- Axle and fixing for the thumb lock of pruning shears, in one part.
- It screws into an M4 hole, tapped 9 mm deep in an aluminium boss 8.2 mm across at its face.
- The lock lever is 2 mm thick with a 6.4 mm hole. It must turn freely after the screw is fully tight, yet stay where the thumb leaves it.
- A DIN 137 M6 wave washer lies on the lever: 12 mm across, 0.5 mm thick, 1.3 mm high when free.
- The lever bends upward 7.2 mm from the axis, so the head must stay inside that.
- Side load from the lever: 160 N.
- Driven at the bench to 1.5 Nm, with thread lock and a cross driver.
- 200,000 a year, used outdoors.

The screw has to be tight while the lever stays free, so it has a shoulder. The axle is 6.3 mm across and 2.75 mm long: 2 mm for the lever and 0.75 mm for the washer. The washer stays 0.25 mm short of flat, and its friction holds the lever in place.

At 1.5 Nm the screw pulls with about 1.9 kN. The shoulder's ring round the M4 hole is 18.6 mm², so the aluminium sees 100 MPa. A groove, 3.1 mm across and 1 mm wide, lets the thread run out below the shoulder so that it seats fully. There the pull gives about 250 MPa, which suits 23MnB4 steel hardened to class 8.8.

It is cold formed from 5 mm wire on a header with several dies, which extrude the M4 end down to 3.5 mm, and the thread is rolled. The head and axle hold about 326 mm³. That is 34 mm of 3.5 mm wire, nearly ten diameters, and two blows gather only about four and a half; of 5 mm wire it is 17 mm, or 3.3 diameters. The head is 11 mm across and 3 mm high, with a size 2 cross recess. The M4 end is 7 mm long and stops short of the hole's bottom.

The model, in CadQuery:

```python
"""Lock screw."""

import cadquery as cq

SHEET = 2
SCREW_D = 4
AXLE_D = 6.3
AXLE_L = SHEET + 0.75
LOCK_HEAD, LOCK_THREAD_L = (11, 3), 7  # M4
RELIEF_D, RELIEF_W = 3.1, 1  # the thread runs out in it, so that the axle seats on its boss
CROSS_L, CROSS_W, CROSS_DEPTH = 4.4, 1.1, 1.8  # for a size 2 cross driver, without the taper


def cross(height):
    top = cq.Workplane("XY", origin=(0, 0, height))
    bar = top.rect(CROSS_L, CROSS_W).extrude(-CROSS_DEPTH)
    return bar.union(top.rect(CROSS_W, CROSS_L).extrude(-CROSS_DEPTH))


def pan_head(d, height):
    return cq.Workplane("XY").circle(d / 2).extrude(height).faces(">Z").edges().fillet(0.7 * height)


thread = (
    cq.Workplane("XY")
    .circle(SCREW_D / 2)
    .extrude(-(AXLE_L + LOCK_THREAD_L))
    .faces("<Z")
    .edges()
    .chamfer(0.45)
)
axle = cq.Workplane("XY").circle(AXLE_D / 2).extrude(-AXLE_L)
relief = (
    cq.Workplane("XY", origin=(0, 0, -AXLE_L))
    .circle(AXLE_D / 2)
    .circle(RELIEF_D / 2)
    .extrude(-RELIEF_W)
)

result = (
    pan_head(*LOCK_HEAD)
    .union(thread)
    .union(axle)
    .cut(relief)
    .cut(cross(LOCK_HEAD[1]))
)
```
